Behind the battery of a foam aeroplane, two circuit boards need a firm base in a tapering fuselage. Sizes in mm, y aft from the nose.

- Power board: four M3 spacers on 41 wide x 53 long, centred at y 380.
- Flight controller: four M3 spacers on a 30.5 square, centred at y 451.
- A radio receiver, 19 x 12, is stuck on flat at x −6, y 343.
- Side walls: 10 mm foam that may be slotted, inner faces about 89 apart at y 335 and 73 at y 480. The bay ends at y 483.
- The front edge must stop the battery (270 g, up to 4 g) at y 335.
- The fuselage halves close over the part from both sides.
- Weight counts; the aeroplane is thrown by hand. 3,000 a year.

The walls taper, so the tray does too: 94 mm wide at y 335 and 80 mm at y 480, which puts each side edge 2 to 4 mm into its wall. Closing the fuselage halves then traps it. The taper alone does not keep it from moving aft when the battery pushes on its front edge with 10.6 N: each side narrows by only 7 mm over 145 mm, so with the slots' play of 0.1 mm a side it would have to slide 2 mm before it wedges, and then it would press the soft walls apart. The slots' rear ends meet it sooner, after 0.1 mm, but they catch only its two rounded rear corners, each about 3.5 mm deep in the wall: some 0.5 N/mm², which dents EPP. Its edges are therefore glued into the slots of both halves, with contact cement for polypropylene over its primer, as the foam is EPP. Spread over the two 3 mm edges, the push is only about 0.01 N/mm².

Laser-cut 3 mm birch plywood is stiff enough to carry screwed spacers and needs no tool. The spacer holes are 3.4 mm. The corners are rounded at 4 mm.

Under each board I cut an opening between the front and rear pairs of spacers, 53 x 39 mm and 42.5 x 16.5 mm. Together they save about 5 g. More than 5 mm of wood stays between each spacer hole and the opening's edge, and wide strips along both sides join the front to the rear. The front strip stays 25 mm deep, because it takes the battery's push and the receiver needs a flat place to stick to.

CAD program (OpenSCAD, mm):

```openscad
// Tray.

$fn = 96;

PLY = 3;
TRAY_Y = [335, 480];
TRAY_W = [94, 80];
POWER_Y = 380;
POWER_HOLES = [41, 53];
CONTROLLER_Y = 451;
CONTROLLER_HOLES = [30.5, 30.5];

function corners(pattern, y) =
    [for (sx = [1, -1], sy = [1, -1]) [sx * pattern[0] / 2, y + sy * pattern[1] / 2]];

SPACERS = concat(corners(POWER_HOLES, POWER_Y), corners(CONTROLLER_HOLES, CONTROLLER_Y));

module tray_outline() {
    wide = TRAY_W[0];
    narrow = TRAY_W[1];
    polygon([
        [wide / 2, TRAY_Y[0]],
        [narrow / 2, TRAY_Y[1]],
        [-narrow / 2, TRAY_Y[1]],
        [-wide / 2, TRAY_Y[0]]
    ]);
}

module rounded_rectangle(width, height, r) {
    offset(r = r)
        square([width - 2 * r, height - 2 * r], center = true);
}

module window(pattern, y) {
    translate([0, y])
        rounded_rectangle(pattern[0] + 12, pattern[1] - 14, 6);
}

module tray() {
    linear_extrude(height = PLY)
        difference() {
            offset(r = 4) offset(delta = -4) tray_outline();
            for (p = SPACERS)
                translate(p) circle(r = 1.7);
            window(POWER_HOLES, POWER_Y);
            window(CONTROLLER_HOLES, CONTROLLER_Y);
        }
}

tray();
```
